The arms of a spraying drone fold down for transport, each about one pin. In flight the pin also carries the arm's pull.

Interfaces, from the middle of the joint:
- two fixed ears with reamed 6 mm holes, inner faces 17.1 mm and outer faces 25 mm to each side; one hole has a 0.5 mm chamfer outside
- between them the arm's bronze bush, 6 mm bore and 30 mm long, centred.

Requirements:
- 3.3 kN across the pin at full thrust, from the bush to the ears
- 80 degrees of turn by hand, several times a day, in dust and spray
- goes in from one side, can't work out, and can be removed for service
- 1,200 a year.

Bending decides the material. Take the load as even over the bush and the ears as holding at their middles: 1.65 kN × 13.5 mm = 22 N m. On a 5.96 mm pin that is about 1.07 GPa. The real figure is lower, because the ears also clamp the pin's ends, but a soft stainless steel would still be a risk. Martensitic 420, hardened to 48 HRC, yields at about 1.3 GPa, resists wear in the bush and stands the wet.

The pin is turned, hardened, ground to 5.96 mm for a sliding fit, and passivated. A 9 mm head stops it on one side. A small cone under the head sits in the ear's chamfer and avoids a sharp root. At the far end a 5 mm groove, 50.2 mm from the head, takes a standard E-clip just outside the 50 mm across the ears. A bevelled tip helps it in.

CAD program (CadQuery, mm):

```python
"""Hinge pin, drawn along +z from under its head, which bears on an ear's outer face; the middle of the joint is at z = 25."""

import cadquery as cq

SEAT_W = 50
HINGE_D = 6

PIN_R, PIN_GROOVE, PIN_END, PIN_HEAD = HINGE_D / 2 - 0.02, SEAT_W + 0.2, SEAT_W + 3, (9, 2)
PIN_ROOT, PIN_CLIP = 0.5, (5, 0.75)                               # blend under the head; groove for DIN 6799 5


def make_hinge_pin():
    head, neck, beyond = PIN_HEAD[0] / 2, PIN_CLIP[0] / 2, PIN_GROOVE + PIN_CLIP[1]
    return (
        cq.Workplane("XZ")
        .polyline([(0, -PIN_HEAD[1]), (head, -PIN_HEAD[1]), (head, 0), (PIN_R + PIN_ROOT, 0), (PIN_R, PIN_ROOT), (PIN_R, PIN_GROOVE), (neck, PIN_GROOVE), (neck, beyond),
                   (PIN_R, beyond), (PIN_R, PIN_END - 0.5), (PIN_R - 0.5, PIN_END), (0, PIN_END)])
        .close()
        .revolve(360, (0, 0, 0), (0, 1, 0))
    )


result = make_hinge_pin()
```
